- Holds a soft corrugated air tube above the back of a finger, so that the tube can't buckle when it pushes.
- Datum: the cloth's outer face. The tube's axis runs 14 mm above it.
- The tube is held at a smooth neck, 11 mm in diameter and 7 mm long, between folds of 19 mm diameter. It must go in sideways by hand and come out for repair.
- The cloth is 1.5 mm neoprene, but 2 mm under the thumb's first clip. An elastic tape is sewn underneath along its edges. It is 20 mm wide, and narrows toward the wrist to 15.8 mm under the first clip of each row. No hard part may reach the skin below the tape, and the tape's seams are all sewn before this part is fitted.
- The next finger's row lies no nearer than 20 mm to the side.
- Loads: up to 11 N lifting it off the cloth, and a 30 N squeeze on top in a parcel.
- 840,000 a year.

At 840,000 a year the clip has to fall from a plain two-plate mould, so every recess opens along the tube. PP suits it: it is cheap, and tough enough for a lip that flexes.

The body is a C, 6.5 mm long to sit in the 7 mm neck, and 18 mm wide, which leaves at least 1.5 mm to the 19 mm folds of the next row. Its seat is 11.1 mm across and its mouth 9 mm, so each lip holds the neck by 1 mm. Foot and hook are cored from both faces to a 0.75 mm web. The back of the C, which bends under lift and squeeze, stays solid and about 3.4 mm thick.

To hold without sewing or touching skin, a 3 × 4 mm shank ends in a sole 9 × 14 mm and 0.9 mm thick. It is buttoned through a small slot into the pocket over the tape. Foot and sole lie 1.05 mm apart and pinch the soft cloth, the thumb's 2 mm too. Under the first clip of each row the sole leaves 0.9 mm a side, so the tape's seams must keep that close to its edges there. The slot's grip and the 30 N squeeze must be tested.

The model, in build123d:

```python
"""Clip."""

from build123d import *

CLOTH_T = 1.5                   # jersey-faced neoprene
NECK_D = 11
AXIS_H = 14                     # the bellows' axis over the cloth
ARCH_W = 18                     # across the foot and the arch over the tube
SEAT_PLAY = 0.1
CLIP_LIP = 1
CLIP_L = 6.5
CLIP_WALL, CLIP_CORE = 0.75, (20, 124)      # foot and hook are cored from both faces down to one web, the hook between these angles
CLIP_BACK = 1.6                             # the seat's wall thickens to this toward the hook's root
CLIP_SHANK = (3, 4)
SHANK_R = 1.4
CLIP_SOLE = (9, 14)
SOLE_T = 0.9
SOLE_R = 2.5
DRAFT = 1


def arch(sole=0):
    with BuildSketch(Plane.YZ) as outline:
        with Locations((0, sole)):
            Rectangle(ARCH_W, AXIS_H - sole, align=(Align.CENTER, Align.MIN))
        fillet(outline.vertices().group_by(Axis.Y)[0], 0.8)
        with Locations((0, AXIS_H)):
            Circle(ARCH_W / 2)
    return outline.sketch


SEAT_D = NECK_D + SEAT_PLAY
CLIP_GAP = NECK_D - 2 * CLIP_LIP


def button_block(size, radius, low, high, pull):
    """A shank or sole with round corners from z = low to high, drafted both ways from the plane that its mould parts in."""
    length, width = size if pull == Plane.YZ else size[::-1]
    with BuildPart() as block:
        with BuildSketch(pull):
            Polygon(*upright_box(-width / 2, width / 2, low, high), align=None)
        extrude(amount=length / 2, both=True, taper=DRAFT / 2)
        with BuildSketch():
            RectangleRounded(size[0] + 0.2, size[1] + 0.2, radius)
        extrude(amount=2 * CLOTH_T, both=True, mode=Mode.INTERSECT)
    return block.part


SOLE_TOP = SOLE_T / 2 - CLOTH_T


def upright_box(first, last, low, high):
    return [(first, low), (last, low), (last, high), (first, high)]


half, web = CLIP_L / 2, CLIP_WALL / 2
with BuildPart() as clip:
    with BuildSketch(Plane.YZ) as profile:
        add(Plane.YZ.to_local_coords(arch()))
        with Locations((0, AXIS_H)):
            Circle(SEAT_D / 2, mode=Mode.SUBTRACT)
            Polygon((0, CLIP_GAP / 2), (-NECK_D / 2, CLIP_GAP / 2), (-ARCH_W / 2, NECK_D / 2), (-ARCH_W / 2 - 1, NECK_D / 2), (-ARCH_W / 2 - 1, -CLIP_GAP / 2), (0, -CLIP_GAP / 2), align=None, mode=Mode.SUBTRACT)
        fillet([v for v in profile.vertices() if v.X < 0 and CLIP_GAP / 2 - 0.01 < abs(v.Y - AXIS_H) < NECK_D / 2], 0.4)
    extrude(amount=half, both=True, taper=DRAFT)
    with BuildSketch(Plane.YZ.offset(half)) as foot:
        with Locations((0, CLIP_WALL)):
            Rectangle(ARCH_W - 2 * CLIP_WALL, AXIS_H - CLIP_GAP / 2 - 2 * CLIP_WALL, align=(Align.CENTER, Align.MIN))
        with Locations((0, AXIS_H)):
            Circle(SEAT_D / 2 + CLIP_WALL, mode=Mode.SUBTRACT)
        fillet(foot.vertices(), 0.8)
    pocket = extrude(amount=web - half, taper=DRAFT, mode=Mode.SUBTRACT)
    mirror(pocket, Plane.YZ, mode=Mode.SUBTRACT)
    with BuildSketch(Plane.YZ.offset(half)) as hook:
        with Locations((0, AXIS_H)):
            Circle(ARCH_W / 2 - CLIP_WALL)
            Polygon((0, 0), *(Vector(2 * ARCH_W, 0).rotate(Axis.Z, angle) for angle in (CLIP_CORE[0], sum(CLIP_CORE) / 2, CLIP_CORE[1])), align=None, mode=Mode.INTERSECT)
            with PolarLocations((CLIP_BACK - CLIP_WALL) / 2, 1, CLIP_CORE[0]):
                Circle((SEAT_D + CLIP_BACK + CLIP_WALL) / 2, mode=Mode.SUBTRACT)
        fillet(hook.vertices(), 0.45)
    pocket = extrude(amount=web - half, taper=DRAFT, mode=Mode.SUBTRACT)
    mirror(pocket, Plane.YZ, mode=Mode.SUBTRACT)
    add(button_block(CLIP_SHANK, SHANK_R, -CLOTH_T, SOLE_T / 2, Plane.YZ))
    add(button_block(CLIP_SOLE, SOLE_R, SOLE_TOP - SOLE_T, SOLE_TOP, Plane.YZ))

result = clip.part
```
